At both ends of a crawler track, something must close the outer plate over the wheel's axle. One part should do for both places.

- Outer plate: 3 mm thick, with round tips of 13 mm radius about each axle.
- Front: a fixed axle with an M5 thread 11 mm deep stands behind a 5.5 mm slot in the plate. The part clamps the plate to the axle and so holds the belt's tension.
- Rear: a turning drive shaft comes through the plate, stands 0.5 mm proud and has an M5 thread 12.5 mm deep. The part turns with it and must not rub on the plate.
- The rubber belt's edge stands 2.7 mm outside the plate. Don't reach more than 4 mm out, or the part will catch.
- Sea water and knocks. 400 a year.

I make cap and screw one piece, turned from stainless steel 316 bar: a flat head with an M5 stud.

The stud is 11 mm long. Through the plate it still has 8 mm of thread in the front axle; in the rear shaft it fits whole. A relief of 3.9 mm diameter under the head lets the head seat flat.

The head is 25 mm across, just inside the plate's 26 mm tip, and spreads the clamp well to both sides of the slot. At the rear it rests on the shaft's end and runs 0.5 mm clear of the plate. It is only 3 mm thick, so even there it stands 3.5 mm out, hardly more than the belt.

A hexagon head would stand further out and catch weed. Instead, four 2.5 mm holes on a 9 mm radius take a pin spanner. The outer edge is chamfered by 0.5 mm.

CAD program (OpenSCAD, mm):

```openscad
// Hub cap.

$fn = 96;

eps = 0.01;

lead_in = 0.5;
hub_cap_d = 25;
hub_cap_t = 3;
hub_cap_stud = 11;
spanner_holes = 9;
spanner_hole_d = 2.5;

stud_d = 5;
stud_chamfer = 0.6;
neck_d = 3.9;
neck_l = 1.6;

module hub_cap_profile() {
    polygon([
        [0, -hub_cap_stud],
        [stud_d / 2 - stud_chamfer, -hub_cap_stud],
        [stud_d / 2, -hub_cap_stud + stud_chamfer],
        [stud_d / 2, -neck_l],
        [neck_d / 2, -neck_l],
        [neck_d / 2, 0],
        [hub_cap_d / 2, 0],
        [hub_cap_d / 2, hub_cap_t - lead_in],
        [hub_cap_d / 2 - lead_in, hub_cap_t],
        [0, hub_cap_t]
    ]);
}

module hub_cap_holes() {
    for (k = [0:3])
        rotate([0, 0, 90 * k])
            translate([spanner_holes, 0, -1])
                cylinder(d = spanner_hole_d, h = hub_cap_t + 1 + eps);
}

difference() {
    rotate_extrude() hub_cap_profile();
    hub_cap_holes();
}
```
